At each end of a gantry's bridge, two arms hold the buffers that stop a runaway carriage. I need the piece between arm and buffer. The arm is a 60 mm square tube with a 5 mm wall, cut square. The buffer is a polyurethane cylinder, 80 mm in diameter and 80 mm long, with an M12 stud 12 mm long in the middle of its back. Both lie on one axis.

A full-speed hit puts about 9.4 kN on each buffer, straight along that axis. Worn buffers must come off by hand from the front.

Seen from the axis, the carriage's deck passes 140 mm below, with plates and screw heads up to 25 mm high on it, and a drive column passes 77 mm to one side. Four per machine, eighty a year.

The buffer is wider than the arm, so its rim needs backing and its stud needs a thread. One flat plate gives both and closes the tube's end.

It is 84 mm wide, which backs the whole 80 mm buffer with 2 mm to spare each side, and 100 mm tall, with 8 mm corner radii. Both sizes stay clear of the deck and the column. The rim stands only 10 mm out beyond the tube's walls, and 9.4 kN over the buffer's 5027 mm² is 1.9 MPa, so bending is slight.

The thickness is 12.7 mm: an M12 thread right through it takes the full 12 mm stud, and the buffer screws off from the front with no nut inside the closed tube.

It is laser cut from S235 plate, drilled and tapped in a jig, welded to the arm and painted with it.

The part in build123d (millimetres):

```python
"""Buffer head."""

from typing import NamedTuple
from build123d import *

X, Y, Z = Vector(1, 0, 0), Vector(0, 1, 0), Vector(0, 0, 1)
ON, UNDER = (Align.CENTER, Align.CENTER, Align.MIN), (Align.CENTER, Align.CENTER, Align.MAX)


class Holes(NamedTuple):
    """Like holes, from `mouths` against `out`. kind: drill, tap, ream or sink (counterbored for a cap screw of size d)."""
    kind: str
    d: float
    mouths: list
    depth: float
    out: Vector = Z
    blind: bool = False
    pitch: float = 0


T13 = 12.7
CLEAR = {5: 5.5, 6: 6.6, 8: 9, 10: 11, 12: 13.5, 16: 17.5, 20: 22}  # ISO 273 medium
SINK = {8: (15, 9), 10: (18, 11), 12: (20, 13)}  # counterbores for ISO 4762: diameter, depth
BUFFER = (80, 80, 12, 12)
HEAD_W = 84
HEAD_H = 100
HEAD_TAP = Holes("tap", BUFFER[2], [(0, 0, T13)], T13)


def at(point, along=X, up=Z):
    return Plane(Vector(point), x_dir=along, z_dir=up).location


def seats(holes, lift=0):
    """Where a screw's head lies on each of these holes."""
    down = SINK[holes.d][1] if holes.kind == "sink" else 0
    return [at(Vector(p) + holes.out * (lift - down), Y if abs(holes.out.X) else X, holes.out) for p in holes.mouths]


def drill(*groups):
    for holes in groups:
        with Locations(*seats(holes)):
            if holes.kind == "sink":
                Cylinder(SINK[holes.d][0] / 2, SINK[holes.d][1], align=ON, mode=Mode.SUBTRACT)
            Cylinder((CLEAR[holes.d] if holes.kind == "sink" else holes.d) / 2, holes.depth, align=UNDER, mode=Mode.SUBTRACT)


def plate(w, h, t, *holes, corner=0, middle=(0, 0), ports=()):
    """A rectangular plate; ports (x, y, d) are cut with its outline."""
    with BuildPart() as part:
        with BuildSketch():
            with Locations(middle):
                RectangleRounded(w, h, corner) if corner else Rectangle(w, h)
            for x, y, d in ports:
                with Locations((x, y)):
                    Circle(d / 2, mode=Mode.SUBTRACT)
        extrude(amount=t)
        drill(*holes)
    return part.part


result = plate(HEAD_W, HEAD_H, T13, HEAD_TAP, corner=8)
```
